Each suction cup hangs on a sliding stem with a hose at its upper end. If the stem turns, the hose winds up. Please stop it from turning more than 15° either way.

The stem slides between two upright cage legs, 54 mm apart and 32 mm deep. Its shank is 11.9 mm, with two flats 10.2 mm across and 2 mm high at the top. Above them follows an M10 x 1 thread with a thin nut. A coil spring, 21 mm outside, pushes up against your underside with about 30 N. When the stem drops 5 mm, your underside also lands on the end of a fixed bronze guide, 12 mm inside and 16 mm outside, and 60 N of load then hangs there.

Your piece slides past the legs at every pick and gets no grease. 120 a year.

One flat plate can do all three jobs: key the stem, seat the spring and act as the stop. I laser-cut it from 2 mm stainless 304, which needs no coating that the legs could rub off. The thickness equals the height of the flats, so the nut seats on the end of the shank and may not clamp a sheet that is slightly thin. The spring then holds the plate up against the nut.

It is 52 mm long and leaves 1 mm to each leg. With its 2 mm corner radii the plate can turn about 8° before a corner touches. The room at the flats can add about 2°, so the stem turns about 10° at most, within your 15°. The width is 22 mm, which just covers the 21 mm spring and stays within the depth of the legs.

The hole is a 12.2 mm circle cut off at 10.4 mm, which follows the shank and its flats with 0.1 mm of room at each flat and about 0.15 mm at the round. The 60 N passes from the nut straight down to the guide's end, so the plate hardly bends. Tumbling takes off the burrs.

The part in CadQuery (millimetres):

```python
"""Stem tab."""

import cadquery as cq

CAGE_W = 60
CAGE_T = 3
STEM_D = 12
STEM_FLATS = 10.2
STEM_TAB = (CAGE_W - 2 * CAGE_T - 2, 22, 2)


def plate(size, r):
    """A plate about the origin."""
    return (
        cq.Workplane("XY")
        .box(*size, centered=(True, True, False))
        .edges("|Z")
        .fillet(r)
    )


def make_stem_tab():
    """It slides between the cage's legs and keeps the stem from turning."""
    stem = (
        cq.Workplane("XY")
        .circle(STEM_D / 2 + 0.1)
        .extrude(STEM_TAB[2])
        .intersect(
            cq.Workplane("XY")
            .rect(STEM_FLATS + 0.2, 2 * STEM_D)
            .extrude(STEM_TAB[2])
        )
    )
    return plate(STEM_TAB, 2).cut(stem)


result = make_stem_tab()
```
